In a palletizing robot, a crank at the shoulder moves the forearm through a long drive rod. Its datum is the shoulder axis and the arm's middle plane.

- Drive: a sleeve's face at 84 mm on the far side, with a 70 mm pilot, twelve M16 screws on a 130 mm circle and four 12 mm dowels on a 158 mm circle. Peak torque is 11 kN m.
- Drive rod: its pin is 470 mm from the axis, and its eye is 58 mm wide. The pin needs a taper bearing of 68 × 19 mm and a 62 × 8 mm seal on each side, under a cap with a 5.5 mm spigot, a 0.5 mm shim and six M6 screws on an 86 mm circle.
- Rod and crank come within 20° of one line.
- Travel: −20° to +120° from level. Two fixed buffers, 70 mm across and 185 mm from the axis, must stop it just past each limit. Their faces lie along −34.2° and −66.8° from level; the line of the first passes 11 mm below the axis, that of the second through it.
- Room: 90 mm to the far side and 108 mm to the near side.
- Yearly need: 200.

At 20° from one line, the peak torque puts 11 / 0.47 = 23 kN across the crank and 64 kN along it. The crank therefore has two flanges, 22 mm thick, joined by a 22 mm web. About 276 mm out they are some 126 mm deep. Cross force and offset pull together bend them with about 8 kN m, and the stress comes to roughly 80 MPa. Ductile iron carries that, and a sand core forms the space between the flanges.

The outer end is a fork. Its 64 mm gap clears the rod's eye by 3 mm a side. Each cheek is 36 mm thick, which holds the cap's spigot, the bearing and the seal in line.

The hub's floor is 34 mm thick, for the M16 threads. The dowel holes are reamed 0.03 mm over size, because the dowels are tight in the sleeve. The web meets one buffer, and a 90 mm wide heel on the hub meets the other.

The model, in build123d:

```python
"""Crank."""

import math
from build123d import *

CRANK = 470
DRAFT = 1.5
LEAD_IN = 0.8
RIM_BREAK = 1
PITCH = {3: 0.5, 4: 0.7, 5: 0.8, 6: 1, 8: 1.25, 10: 1.5, 12: 1.75, 14: 2, 16: 2, 20: 2.5}
TAP_DRILL = {3: 2.5, 4: 3.3, 5: 4.2, 6: 5, 8: 6.8, 10: 8.5, 12: 10.2, 14: 12, 16: 14, 20: 17.5}
HOUSED = 0.04
DOWEL_PLAY = 0.03
PIVOT_OD = 68
PIVOT_SEAL_OD = 62
PIVOT_LIP_D = 54
EYE_R = 54
CAP_PCD = 86
FORK_IN = 32
FORK_OUT = 68
ELBOW_OD = 110
PLATE_OD = 90
SLEEVE_PCD = 130
SLEEVE_PILOT = 70
CRANK_HUB_R, CRANK_FACE, CRANK_PLATE = 100, 84, 22
CRANK_DOWEL, CRANK_DOWEL_PCD, CRANK_DOWEL_DEEP = (12, 30), 158, 17
PIVOT_SEAT, ELBOW_SEAT, PLATE_SEAT = (round(d - HOUSED, 2) for d in (PIVOT_OD, ELBOW_OD, PLATE_OD))
WEB_ANGLE, WEB_T, HEEL_ANGLE, HEEL_R, HEEL_W = -14, 22, 173, 218, 90
SLOPE = math.tan(math.radians(DRAFT))
ORIGIN = [(0, 0)]


def polar(r, angle, about=(0, 0)):
    return about[0] + r * math.cos(math.radians(angle)), about[1] + r * math.sin(math.radians(angle))


def circle_of(count, pcd, start=0, about=(0, 0)):
    return [polar(pcd / 2, start + 360 * k / count, about) for k in range(count)]


def belt(circles, grow=0):
    """The face inside a line drawn counter-clockwise round circles (x, y, r); a negative r is a hollow of the outline,
    and a bare radius is an arc that touches both of its neighbours."""
    ring = []
    for k, circle in enumerate(circles):
        if not isinstance(circle, tuple):
            (ax, ay, ra), (bx, by, rb) = circles[k - 1], circles[(k + 1) % len(circles)]
            p, q, span = abs(circle - ra), abs(circle - rb), math.hypot(bx - ax, by - ay)
            swing = math.copysign(math.acos((p * p + span * span - q * q) / (2 * p * span)), circle)
            circle = (*polar(p, math.degrees(math.atan2(by - ay, bx - ax) + swing), (ax, ay)), circle)
        ring.append((Vector(*circle[:2]), circle[2] + grow))
    normals = []
    for (a, ra), (b, rb) in zip(ring, ring[1:] + ring[:1]):
        ratio = (ra - rb) / (b - a).length
        normals.append(math.atan2((b - a).Y, (b - a).X) - math.acos(round(ratio) if abs(abs(ratio) - 1) < 1e-9 else ratio))
    edges, on = [], lambda c, r, t: c + Vector(math.cos(t), math.sin(t)) * r
    for k, (c, r) in enumerate(ring):
        come, go = normals[k - 1], normals[k]
        turn = (go - come) % math.tau if r > 0 else -((come - go) % math.tau)
        edges.append(Edge.make_three_point_arc(on(c, r, come), on(c, r, come + turn / 2), on(c, r, go)))
        start, end = on(c, r, go), on(*ring[(k + 1) % len(ring)], go)
        if (end - start).length > 1e-4:
            edges.append(Edge.make_line(start, end))
    return Face(Wire(edges))


def rounded(x0, y0, x1, y1, r):
    return [(x1 - r, y1 - r, r), (x0 + r, y1 - r, r), (x0 + r, y0 + r, r), (x1 - r, y0 + r, r)]


def slab(circles, low, high, edge=0, parting=None, grow=0):
    """A cast slab inside belt(circles), widest at its parting and drafted both ways from there, with rounded rims."""
    parting = (low + high) / 2 if parting is None else parting
    halves = []
    for end in (z for z in (low, high) if z != parting):
        with BuildPart() as half:
            extrude(Pos(0, 0, parting) * (belt(circles, grow) if end > parting else -belt(circles, grow)), abs(end - parting), taper=DRAFT)
            if edge:
                fillet(half.edges().group_by(Axis.Z)[-1 if end > parting else 0], edge)
        halves.append(half.solid())
    return halves[0].fuse(halves[1]) if halves[1:] else halves[0]


def spun(profile):
    """A solid of revolution about Z from corners (r, z); a third number is a corner's radius."""
    with BuildPart() as part:
        with BuildSketch(Plane.XZ) as sketch:
            Polygon(*[p[:2] for p in profile], align=None)
            for r, z, radius in (p for p in profile if len(p) == 3):
                fillet(sketch.vertices().sort_by_distance((r, z, 0))[0], radius)
        revolve(axis=Axis.Z)
    return part.solid()


def boss(r, low, high, edge=4, parting=None, at=(0, 0)):
    """A round cast boss, drafted both ways from its parting."""
    parting = (low + high) / 2 if parting is None else parting
    end = lambda z: (r - abs(z - parting) * SLOPE, z, edge) if edge and z != parting else (r - abs(z - parting) * SLOPE, z)
    return Pos(*at) * spun([(0, low), end(low), *[(r, parting)] * (low < parting < high), end(high), (0, high)])


def blend(casting, radius, where=lambda edge: True):
    """Rounds the sharp inside corners of the casting that is being built."""
    part, faces = casting.solid(), {}
    for face in part.faces():
        for edge in face.edges():
            faces.setdefault(edge, []).append(face)
    turns = {edge: pair[0].normal_at(edge @ 0.5) - pair[1].normal_at(edge @ 0.5) for edge, pair in faces.items() if len(pair) == 2 and where(edge)}
    fillet([edge for edge, turn in turns.items() if turn.length > 0.3 and part.is_inside(edge @ 0.5 + turn.normalized() * 0.2)], radius)


def at_each(shape, points, z=0, way=1, plane=Plane.XY):
    return [plane.location * Pos(x, y, z) * Rot(0 if way > 0 else 180, 0, 0) * shape for x, y in points]


def round_bar(d, low, high, points=ORIGIN, plane=Plane.XY):
    return at_each(Solid.make_cylinder(d / 2, high - low), points, low, plane=plane)


def radial(angle, about=(0, 0), z=0):
    """A plane on an axis along Z; it looks outward at angle."""
    return Plane((*about, z), (0, 0, 1), (*polar(1, angle), 0))


def tapped(size, depth, points, z, way=1, plane=Plane.XY, drilled=0):
    """Blind tapped holes in a face at z that looks along way, drilled three pitches deeper than the thread at least."""
    r, floor = TAP_DRILL[size] / 2, -max(depth + 3 * PITCH[size], drilled)
    return at_each(spun([(0, 1), (size / 2, 1), (size / 2, -depth), (r, -depth), (r, floor), (0, floor - 0.6 * r)]), points, z, way, plane)


def seat(steps, points, z, way=1, plane=Plane.XY):
    """A stepped bore, (diameter, depth) by steps, with a lead-in at its mouth."""
    r = steps[0][0] / 2
    profile, top = [(0, 0), (r + LEAD_IN, 0)], -LEAD_IN
    for d, depth in steps:
        profile += [(d / 2, top), (d / 2, -depth)]
        top = -depth
    return at_each(spun([*profile, (0, top)]), points, z, way, plane)


def rim(r, parting, at, z, way=1):
    """The faced end of a drafted boss: its middle, its radius there, its height and the way that it looks."""
    return at, r - abs(z - parting) * SLOPE, z, way


def rim_chamfers(rims, plane=Plane.XY):
    ring = lambda r: spun([(r - RIM_BREAK - 1, 1), (r + 1, -RIM_BREAK - 1), (r + 1, 1)])
    return [at_each(ring(r), [at], z, way, plane)[0] for at, r, z, way in rims]


def cut(*groups):
    add([shape for group in groups for shape in (group if isinstance(group, list) else [group])], mode=Mode.SUBTRACT)


def pivot_seat(at, z, through, way=1):
    """The seats of a pivot's bearings and seal, and the threads for its cap, in a face at z."""
    return seat([(PIVOT_SEAT, through - 11), (PIVOT_SEAL_OD, through - 2), (PIVOT_LIP_D, through + 2)], [at], z, way) + tapped(6, 15, circle_of(6, CAP_PCD, 30, at), z, way)


CRANK_OUTLINE = [(0, 0, CRANK_HUB_R), (235, -62, 66), (CRANK, 0, EYE_R + 2), -360]
CRANK_DOWELS = circle_of(4, CRANK_DOWEL_PCD, 15)
CRANK_PAD, CRANK_PAD_D = radial(100, (299, 0)), 60  # on the front of its web


def crank_casting(stock=0):
    web = [polar(80, WEB_ANGLE), polar(242, WEB_ANGLE), (CRANK - 105, -26)]
    heel = [(HEEL_R - 3, -3, 3), (60, -3, 3), (50, -66, 8), (HEEL_R - 9, -16, 8)]
    with BuildPart() as crank:
        add(slab(CRANK_OUTLINE, 3 - FORK_OUT, FORK_OUT - 3, 5, grow=1))
        extrude(Pos(0, 0, CRANK_PLATE - FORK_OUT + 3) * belt(rounded(-130, -170, CRANK - 90, 130, 10)), 2 * (FORK_OUT - 3 - CRANK_PLATE), mode=Mode.SUBTRACT)
        extrude(Pos(0, 0, -FORK_IN) * belt(rounded(CRANK - 110, -170, CRANK + 90, 130, 10)), 2 * FORK_IN, mode=Mode.SUBTRACT)
        for a, b in zip(web, web[1:]):
            extrude(Pos(0, 0, -50) * belt([(*a, WEB_T / 2), (*b, WEB_T / 2)]), 100)
        add(boss(CRANK_HUB_R - 6, -CRANK_FACE - stock, 50, 0, 0))
        blend(crank, 6, lambda edge: edge.center().X < CRANK - 92)
        add(Rot(0, 0, HEEL_ANGLE) * slab(heel, -HEEL_W / 2, HEEL_W / 2))
        add(CRANK_PAD.location * boss(CRANK_PAD_D / 2, -40, 0, 3, -40))
        for way in (1, -1):
            add(at_each(boss(EYE_R, FORK_OUT - 10, FORK_OUT + stock, 0, FORK_OUT - 10), [(CRANK, 0)], 0, way))
        cut(spun([(0, -100), (SLEEVE_PILOT / 2 - 6, -100), (SLEEVE_PILOT / 2 - 5, -50), (76, -50, 3), (76, -34), (62, -20), (65, 100), (0, 100)]))
    return crank.part


CRANK_RIMS = [rim(EYE_R, way * (FORK_OUT - 10), (CRANK, 0), way * FORK_OUT, way) for way in (1, -1)]

with BuildPart() as crank:
    add(crank_casting())
    cut(rim_chamfers(CRANK_RIMS))
    cut(seat([(SLEEVE_PILOT, 8)], ORIGIN, -CRANK_FACE, -1), round_bar(16, -CRANK_FACE - 1, -49, circle_of(12, SLEEVE_PCD)),
        round_bar(CRANK_DOWEL[0] + DOWEL_PLAY, -CRANK_FACE - 1, CRANK_DOWEL_DEEP - CRANK_FACE, CRANK_DOWELS))
    for way in (1, -1):
        cut(pivot_seat((CRANK, 0), way * FORK_OUT, FORK_OUT - FORK_IN, way))

result = crank.part
```
